At the top of a robot's turret a 19 mm cable bundle comes out of a bore 58 mm across and 14 mm deep. Inside it, a fixed tube of 49 mm bore and 55 mm outside ends 12 mm under the turret's top face, while the turret turns ±170° round it. Something must close most of the gap against metal dust and keep the bundle near the axis, away from the tube's edge, without gripping it: the bundle twists, and is threaded through after the piece is in place. Each of the 150 arms built a year needs one.

The bundle rubs and twists here, so the collar should be soft and have no hard edge. Closed-cell foam sheet, 10 mm thick, is cut into a plain ring.

Its outside is 60 mm, so the 58 mm bore squeezes it by 1 mm all round while the glue sets. Flush with the turret's top, it ends 2 mm above the fixed tube and does not drag on it.

The squeeze also closes the 28 mm hole to about 26 mm. That leaves about 3.5 mm round the bundle, which can twist and be threaded through. Even when it leans on the foam, the bundle stays about 11 mm inside the tube's wall. The ring keeps out most falling chips and most dust, but is not a tight seal: small chips can still drop through the gap round the bundle, which is up to 7 mm wide on one side when the bundle leans.

The part in build123d (millimetres):

```python
"""Dust collar. Z = 0 is its underside, 10 mm under the turret's top face."""

import math
from build123d import *

DUST_COLLAR = (28, 60, 10)  # bore, outside, thickness; it keeps the loom on the axis and off the tube


def rod(d, start, end, face=Plane.XY, spots=((0, 0),), mode=Mode.ADD, draft=0):
    with BuildSketch(face.offset(start), mode=Mode.PRIVATE) as circles:
        with Locations(*spots):
            Circle(d / 2)
    return extrude(circles.sketch, abs(end - start), face.z_dir * math.copysign(1, end - start), taper=draft, mode=mode)


bore, outside, thickness = DUST_COLLAR
with BuildPart() as collar:
    rod(outside, 0, thickness)
    rod(bore, 0, thickness, mode=Mode.SUBTRACT)

result = collar.part
```
